- Seals the rear cover of a robot's elbow against coolant and chips (IP67). The cover comes off for repairs.
- Datum: centre of the opening, x across, y up.
- Housing: flat face of about 140 × 84 mm with an opening of 130 × 74.5 mm. Round lands of 10 mm diameter surround the two M3 screws at x = ±65.5, y = −11.
- Cover: 140 × 84 mm outside, corner radius 6, with a rim 2 mm wide that broadens to 5.5 mm from each screw's axis.
- Beside each screw the cover has a foot that rests on the housing and holds the gap at 1.9 mm. It is up to 5.8 mm wide in y and reaches from 0.9 mm inside the screw's axis to 3.1 mm outside it.
- The gasket must not show outside the cover.
- 2,000 a year.

The gap is fixed at 1.9 mm by metal feet, so the seal has to be soft enough for two small screws to close it. I use closed-cell neoprene foam from 3 mm sheet, squeezed by 37%. A steel-rule die cuts the whole outline in one stroke.

The gasket is a band 4.2 mm wide, with its outer edge 0.3 mm inside the cover's so that it stays hidden. Away from the screws it covers all but the outer 0.3 mm of the cover's rim.

The screws are where it could leak. I lead the band round the inner side of each, so water that follows a thread is still outside the seal. There the band swells to a 7 mm radius about the screw, which leaves 4 to 5.3 mm of foam between screw slot and inner edge. The housing's land ends 5 mm from the screw's axis, so only 2 to 3.3 mm of that is squeezed and seals, still more than the 1.7 mm under the rest of the rim. The slots are open to the outside and 6 mm wide, so the cover's feet reach the housing without trapping foam.

The model, in CadQuery:

```python
"""Elbow gasket. The origin lies 19 mm below the centre of the opening."""

import cadquery as cq

GASKET_SHEET = 3
CENTRE = (0, 19)
ELBOW_BACK = (140, 84, 6)  # rear cover: width, height, corner radius
SCREW = 3
SCREW_X, SCREW_Y = 65.5, 8
CLEARANCE = {3: 3.4, 4: 4.5, 5: 5.5, 6: 6.6, 8: 9}


def plate(width, height, radius, points):
    """Rounded rectangles, as thick as the sheet."""
    return (
        cq.Workplane("XY")
        .pushPoints(points)
        .rect(width, height)
        .extrude(GASKET_SHEET)
        .edges("|Z")
        .fillet(radius)
    )


def notches(radius, length=12):
    """Slots that run from each cover screw out through the edge."""
    x = SCREW_X + length / 2
    return (
        cq.Workplane("XY")
        .pushPoints([(-x, SCREW_Y), (x, SCREW_Y)])
        .slot2D(length + 2 * radius, 2 * radius)
        .extrude(GASKET_SHEET)
    )


width, height, corner = ELBOW_BACK

# the opening leaves an ear around each screw
opening = plate(width - 2 * 4.5, height - 2 * 4.5, 3, [CENTRE]).cut(notches(SCREW + 4))

# recesses for the screw bosses, from 1 mm inside the screw to 12 mm outside it
boss_x = SCREW_X + (12 - 1) / 2
recesses = plate(12 + 1, 2 * SCREW, 1, [(-boss_x, SCREW_Y), (boss_x, SCREW_Y)])

gasket = (
    plate(width - 2 * 0.3, height - 2 * 0.3, corner - 0.3, [CENTRE])
    .cut(opening)
    .cut(notches(CLEARANCE[SCREW] / 2))
    .cut(recesses)
)

result = gasket
```
